Please design the right-hand main rail of a tracked mower's welded frame, which also carries two pivots of the deck lift.

Datum: x forward from the rear leg's centre, z up from the leg tops, y outward from the rail's inner face. The legs are 40 mm square, at x 0 and 340, y 20. A 30 mm square cage foot stands on top at x 646, y 15, z 80. The inner face meets a track motor's plate from x -20 to 25, a gas spring's 10 mm spigot at x 185, z 66, and a 40 mm square cross member at x 634, z 40. The bumper socket lies on the outer face, y 40, from x 563 to 657. Pivot pins of 12 mm cross at x 135 and 492, z 66; each takes 1.4 kN, 33 mm inside the inner face. An M6 clip bolt crosses at x 510, z 27, in a 10 mm sleeve from the inner face.

Outdoors, wet. 300 a year.

The overhung pivot pins decide the section. A pin loaded 33 mm inside the rail needs two supports, so I use a closed tube and run each pin through both walls. With 40 × 80 × 3 tube the walls' centres are 37 mm apart. The inner wall then takes 1.4 × 71.5 / 37 = 2.7 kN on 12 × 3 mm, or 75 MPa, which S235 bears.

The tube's 40 × 80 outside also meets legs, cage foot and socket without packing. It is sawn square to 681 mm, flush with the rear leg's back and the cage foot's front.

The pivot holes are reamed after the frame is welded, in line with the opposite rail, because weld shrinkage would spoil holes finished earlier. A 0.8 mm lead-in on the outer wall guides the pins. The spigot and the clip's sleeve get 10.1 mm holes in the inner wall only. The sleeve therefore stops against the outer wall, where the hole is 6.6 mm, and the bolt can't squeeze the tube. The welded frame is powder coated with the pivot holes plugged: a coat of 0.06 to 0.1 mm would narrow them by at least 0.12 mm, and the pins have only 0.05 mm of play. The bare bores are greased when the pins go in.

The model, in CadQuery:

```python
"""Right rail. The origin is on the tube's centre line, 150 ahead of the rear leg's centre and 40 above the leg tops.
x points forward, z up and y inward, so the outer face is at y = -20. The heights listed below are above the ground."""

import cadquery as cq

CLEAR = {3: 3.4, 4: 4.5, 5: 5.5, 6: 6.6, 8: 9, 10: 11, 12: 13}  # clearance holes
RAIL_TUBE = (40, 80, 3, 4)
RAIL_REAR, RAIL_FRONT, RAIL_TOP = -170, 511, 304
RAIL_BOTTOM = RAIL_TOP - RAIL_TUBE[1]
CLIP_BOLT = (360, 251)
CRUSH_D = 10
PIVOT_X = (-15, 342)
PIVOT_Z = 290
PIN_D = 12
LEAD_IN = 0.8
STRUT_FOOT = (35, 290)
BOSS_SPIGOT = 10


def bar(w, h, r, start, end):
    """Solid bar along x with rounded edges, its width along y."""
    return (
        cq.Workplane("YZ", origin=(start, 0, 0))
        .rect(w, h)
        .extrude(end - start)
        .edges("|X")
        .fillet(r)
    )


def tube_section(w, h, wall, r, start, end):
    return bar(w, h, r, start, end).cut(bar(w - 2 * wall, h - 2 * wall, r - wall, start, end))


middle = (RAIL_TOP + RAIL_BOTTOM) / 2
outer_face = cq.Workplane("XZ", origin=(0, -RAIL_TUBE[0] / 2, 0))
centre_plane = cq.Workplane("XZ")

tube = (
    tube_section(*RAIL_TUBE, RAIL_REAR, RAIL_FRONT)
    .copyWorkplane(outer_face)
    .pushPoints([(x, PIVOT_Z - middle) for x in PIVOT_X])
    .cskHole(PIN_D, PIN_D + 2 * LEAD_IN, 90)
    .copyWorkplane(outer_face)
    .pushPoints([(CLIP_BOLT[0], CLIP_BOLT[1] - middle)])
    .hole(CLEAR[6])
)

for d, (x, z) in ((BOSS_SPIGOT + 0.1, STRUT_FOOT), (CRUSH_D + 0.1, CLIP_BOLT)):  # inner wall only
    tube = tube.cut(centre_plane.center(x, z - middle).circle(d / 2).extrude(-RAIL_TUBE[0]))

result = tube
```
